Inside each heated lid of a PCR cycler, a yoke pushes a sprung plate down onto 32 tube caps. The handle's cranks drive it.
- Datum: block middle and lid's underside; x across, y rearward, z up, in mm, with the lid clamped.
- Two 5 mm steel crank pins point inward at z 19.0, ending 28 mm from the middle. They move the yoke 4.8 mm, slide 8 mm along it and press it down with 137 N together.
- Four springs stand on the plate's top, z 7.5, at (±19.5, ±35), and must be 16 mm long. Shoulder screws 4 mm thick and 20 mm long pass up through them and hang the plate from the yoke.
- The plate, 52 x 80 mm, may rise 6 mm and no further.
- Two fixed 6 mm pins at (0, ±22) guide the yoke through bushes 8 mm outside.
- Available room: 67.4 mm wide, up to z 27.9.
- 20,000 strokes; 7,500 yokes a year.

All the long features run fore and aft: a web, a groove for each crank pin and a stop for the plate. One extruded 6061 section holds them all. It is sawn to 84 mm, and only six holes are added, four for the screws and two for the bushes.

Springs of 16 mm and a 4 mm web make up the screws' 20 mm. Between pins and springs the web bends under 68.5 x (30.5 - 19.5) = 754 N mm. Across the bush holes 68 mm of width remain, so the stress is 754 / (68 x 4² / 6) = 4.2 MPa.

The grooves are 5.2 mm high for the 5 mm pins. Each pin presses on a lower lip 2.9 mm thick. Even if only 5 mm of its length helped, it would see 68.5 x 3.2 / (5 x 2.9² / 6) = 31 MPa. The steel slides on bare aluminium, so wear in the grooves is to be tested.

The lips end at z 13.5 and overlap the plate by 2 mm on each side, which stops it after 6 mm.

The model, in FreeCAD:

```python
"""Yoke."""

import FreeCAD as App
import Part
from FreeCAD import Vector
from math import cos, radians, sin

PIVOT_Z = 27
CRANK, PAST_CENTRE, CRANK_PIN = 8, 5, 5
CRANK_AT = (CRANK * sin(radians(PAST_CENTRE)), PIVOT_Z - CRANK * cos(radians(PAST_CENTRE)))
PLATEN = (52, 80, 6)
PLATEN_Z = 1.5
PLATEN_TRAVEL = 6
SPRINGS = [(x, y) for x in (-19.5, 19.5) for y in (-35, 35)]
SPRING_FITTED = 16
YOKE_HALF, YOKE_L, YOKE_Z, YOKE_T, GUIDES = 33, 84, PLATEN_Z + PLATEN[2] + SPRING_FITTED, 4, [(0, -22), (0, 22)]


def pegs(places, z0, z1, d):
    """Holes of diameter d from z0 up to z1."""
    return [Part.makeCylinder(d / 2, z1 - z0, Vector(x, y, z0)) for x, y in places]


def yoke_section():
    """The whole of it: a web, and at each edge the groove for a crank pin; the lower lips stop the platen."""
    top, low = YOKE_Z + YOKE_T, PLATEN_Z + PLATEN[2] + PLATEN_TRAVEL
    groove = (CRANK_AT[1] - CRANK_PIN / 2 - 0.1, CRANK_AT[1] + CRANK_PIN / 2 + 0.1)
    half = [(YOKE_HALF, top), (YOKE_HALF, groove[1]), (27.3, groove[1]), (27.3, groove[0]),
            (YOKE_HALF, groove[0]), (YOKE_HALF, low), (24, low), (24, YOKE_Z)]
    return half + [(-x, z) for x, z in reversed(half)]


points = [Vector(x, -YOKE_L / 2, z) for x, z in yoke_section()]
yoke = Part.Face(Part.makePolygon(points + points[:1])).extrude(Vector(0, YOKE_L, 0))
yoke = yoke.cut(pegs(SPRINGS, YOKE_Z, YOKE_Z + YOKE_T, 4.2) + pegs(GUIDES, YOKE_Z, YOKE_Z + YOKE_T, 8))

result = yoke
Part.show(result)
```
